Load cables from 1/0 AWG to 250 kcmil have to be clamped, without crimping, to three flat copper bars in a 600 V, 200 A busway plug-in unit. Each bar is 25 mm wide and 6 thick; from its 9 mm hole for an M8 bolt, the bar ends 30.3 mm outward, and a screw head begins 10.4 mm inward. The cables arrive square to the bars, which lie at 80 mm pitch with their bolt holes stepped 28 mm, so each cable must run straight past the next lug; the lug must not swing on its bolt when the cable is tightened or pulled, it works in dry air up to 40 °C, and three a unit make 3,000 a year.

Body, tang and anti-turn lip share one profile, so the lug is extruded in 6061-T6 aluminium and sawn into 26 mm lengths, then drilled, tapped and tinned. The tin protects the joint between aluminium and copper.

The cable bore is 16.5 mm and runs square to the bar, with 4.75 mm of wall on each side. An M16 screw comes down from the top. It is nearly as wide as the bore, so it presses the strands together instead of splitting them. The 40 mm height leaves 16 mm of thread above the bore, eight turns.

The body is 26 mm wide. With lugs stepped 28 mm, that leaves 28 − 13 = 15 mm from its side to the centre of the passing cable.

The tang is 6 mm thick with an 8.4 mm hole, and ends 10 mm past the bolt's axis, just short of the screw head. At the other end a lip hangs 2.5 mm down over the end of the bar with 0.2 mm of play, so one bolt is enough.

The part in build123d (millimetres):

```python
"""Load lug."""

from build123d import *

LUG_W, LUG_H, LUG_TANG, LUG_SCREW_X, LIP_X, LIP_H = 26, 40, 6, -23, -30.5, 2.5
LOAD_LUG = 16.5, 15.5, 16, 2, 13, 10  # 1/0 AWG to 250 kcmil
CUT = Mode.SUBTRACT


def rect(x0, y0, x1, y1, r=0, mode=Mode.ADD):
    with Locations(((x0 + x1) / 2, (y0 + y1) / 2)):
        if r:
            RectangleRounded(abs(x1 - x0), abs(y1 - y0), r, mode=mode)
        else:
            Rectangle(abs(x1 - x0), abs(y1 - y0), mode=mode)


def turned(*profile):
    with BuildPart() as p:
        with BuildSketch(Plane.XZ):
            Polygon((0, profile[0][1]), *profile, (0, profile[-1][1]), align=None)
        revolve(axis=Axis.Z)
    return p.part


def lug(bore, bore_z, screw, pitch, tap_z, drill_z):
    """The wire enters from the side. The lip beneath keeps the lug from turning."""
    core = (screw - pitch) / 2
    with BuildPart() as p:
        with BuildSketch(Plane.XZ):
            rect(LUG_SCREW_X - LUG_W / 2, 0, LUG_SCREW_X + LUG_W / 2, LUG_H)
            rect(LUG_SCREW_X, 0, 10, LUG_TANG)
            rect(LUG_SCREW_X - LUG_W / 2, -LIP_H, LIP_X, 0)
            fillet(vertices().sort_by_distance((LIP_X, 0))[1:], 0.5)
        extrude(amount=LUG_W / 2, both=True)
        Hole(4.2)  # lug M8
        with Locations(Pos(LUG_SCREW_X, 0, bore_z) * Rot(90, 0, 0)):
            Hole(bore / 2)
        tapped = turned((0.05, drill_z - 0.6 * core), (core, drill_z), (core, tap_z), (screw / 2, tap_z), (screw / 2, LUG_H))
        add(Pos(LUG_SCREW_X, 0) * tapped, mode=CUT)
    return p.part


result = lug(*LOAD_LUG)
```
